Four elastic strips carry the moving end of a soft teaching robot, and this piece joins them. The strips come down upright, 10 mm wide and 5 mm thick, up to 0.3 mm over or under size. Their centres lie 15 mm from the middle at every quarter turn, with their flat sides facing it. Each has a 3 mm hole, 5 mm from its end. Students push the ends in and pull them out by hand, one after another. At the top a motor winds each strip on a drum, at a radius of 22.5 mm, with 0.25 N m at most in use and a limit of 1.2 N m. From below it takes a tool on an M3 screw, 50 g in all, and from above a marker with a 4 mm stem. It should add as little weight as it can. The need is 100 a year, for rooms up to 45 °C.

A light piece with four pockets suits filament printing in PLA, with the pockets upward so that they need no support.

Each pocket is 10.5 x 5.5 mm and 13 mm deep. The 0.25 mm on each side still lets in a strip that is 0.3 mm too thick, and a lead-in at the mouth guides it. A cone, 1.3 mm high with flanks of 45 degrees, stands on the pocket's inner wall and snaps into the strip's hole. With the play taken up it still catches 0.8 mm, and 0.5 mm in the thinnest strip. Its slope lets the strip out again by hand. I estimate about 30 N for that, to be tested; the payload weighs only 0.5 N. The motors pull harder: about 0.25 N m / 22.5 mm = 11 N in use, which the snap must hold. At their limit it is 1.2 N m / 22.5 mm = 53 N, so a strip can slip out if the piece is held fast while a motor winds.

The body is four lobes round the pockets, 39 mm across, with outer walls of about 1.4 to 1.9 mm, and grooves between the lobes take out weight. A hole runs through the middle: an M3 insert goes in from below, where it is 4 mm wide, and the marker's stem from above. At 4 mm the stem would have no play, and a hole that prints 0.2 mm small won't take it by hand: the top 9 mm of the hole are therefore 4.4 mm wide, which prints at about 4.2 mm.

The model, in build123d:

```python
"""Effector. The lobes lie on x and y."""

from build123d import *

UP = (Align.CENTER, Align.CENTER, Align.MIN)
DOWN = (Align.CENTER, Align.CENTER, Align.MAX)
PLAY = 0.2
LEAD_IN = 0.6
INSERT_D = 4
STEM_D, STEM_L = 4, 9  # the marker's stem, and how deep it goes in
LEG_W, LEG_T = 10, 5
LEG_HOLE, LEG_END = 3, 5  # the hole in each strip, and how far it lies from the strip's end
TIP_R, TIP_L = 15, 13
TIP_PLAY = 0.25  # a side: a strip 0.3 over size still enters a socket that prints 0.2 small
PIP_H = 1.3  # beyond the play it catches 0.8, and 0.5 in the thinnest strip: about 30 N in and out, 17 to 50 over the strip's tolerance
EFFECTOR_H = 16.5
LOBE_LIP = 2
LOBE = [(12.4, 7), (18.4, 6.7), (19.6, 5.3)]  # r, t
VALLEY_R, VALLEY_W, VALLEY_FLOOR, SLIT_W, SLIT_L = 10, 3.8, 4, 0.8, 2


def trapezium(plane, low, high, z0, z1):
    """Half widths low at z0 and high at z1."""
    with BuildSketch(plane) as sketch:
        Polygon((-low, z0), (low, z0), (high, z1), (-high, z1), align=None)
    return sketch.sketch


def socket(thick, wide, depth):
    """Room from its mouth at z = 0 downward, with a lead-in on all sides but the outer one, +x."""
    with BuildPart() as room:
        Box(thick, wide, depth, align=DOWN)
        with BuildSketch(Plane.XY.offset(-LEAD_IN)):
            Rectangle(thick, wide)
        with BuildSketch():
            with Locations((-LEAD_IN / 2, 0)):
                Rectangle(thick + LEAD_IN, wide + 2 * LEAD_IN)
        loft()
    return room.part


with BuildPart() as part:
    with BuildSketch():
        lobe = [(r, -t) for r, t in LOBE] + LOBE[::-1]
        Polygon(*[Vector(p).rotate(Axis.Z, a) for a in (0, 90, 180, 270) for p in lobe], align=None)
    extrude(amount=EFFECTOR_H)
    with BuildSketch(Plane.XY.offset(VALLEY_FLOOR)):  # grooves between the sockets
        with PolarLocations(VALLEY_R, 4, start_angle=45):
            Polygon((0, 0), (VALLEY_W, -VALLEY_W), (VALLEY_W, VALLEY_W), align=None)
            Rectangle(2 * SLIT_L, SLIT_W)
    extrude(amount=EFFECTOR_H, mode=Mode.SUBTRACT)
    for a in (0, 90, 180, 270):
        outer = Plane.YZ.rotated((0, 0, a)).offset(LOBE[-1][0])
        extrude(trapezium(outer, LOBE[-1][1], LOBE[-1][1] - 1.5, EFFECTOR_H, EFFECTOR_H + LOBE_LIP), TIP_R + LEG_T / 2 + TIP_PLAY + PLAY - LOBE[-1][0])
    with Locations((0, 0, EFFECTOR_H)):
        with PolarLocations(TIP_R, 4):
            add(socket(LEG_T + 2 * TIP_PLAY, LEG_W + 2 * TIP_PLAY, TIP_L), mode=Mode.SUBTRACT)
    with Locations((0, 0, EFFECTOR_H - TIP_L + LEG_END)):  # a pip with flanks of 45 degrees seats in each tip's hole; the soft strip gives as it passes
        with PolarLocations(TIP_R - LEG_T / 2 - TIP_PLAY + PIP_H / 2, 4):
            Cone(LEG_HOLE / 2 + TIP_PLAY, LEG_HOLE / 2 + TIP_PLAY - PIP_H, PIP_H, rotation=(0, 90, 0))
    Cylinder(INSERT_D / 2, EFFECTOR_H, align=UP, mode=Mode.SUBTRACT)  # an M3 insert below for a tool or a load
    with Locations((0, 0, EFFECTOR_H)):  # a marker's stem above, with play, as the hole prints small
        Cylinder(STEM_D / 2 + PLAY, STEM_L, align=DOWN, mode=Mode.SUBTRACT)

result = part.part
```
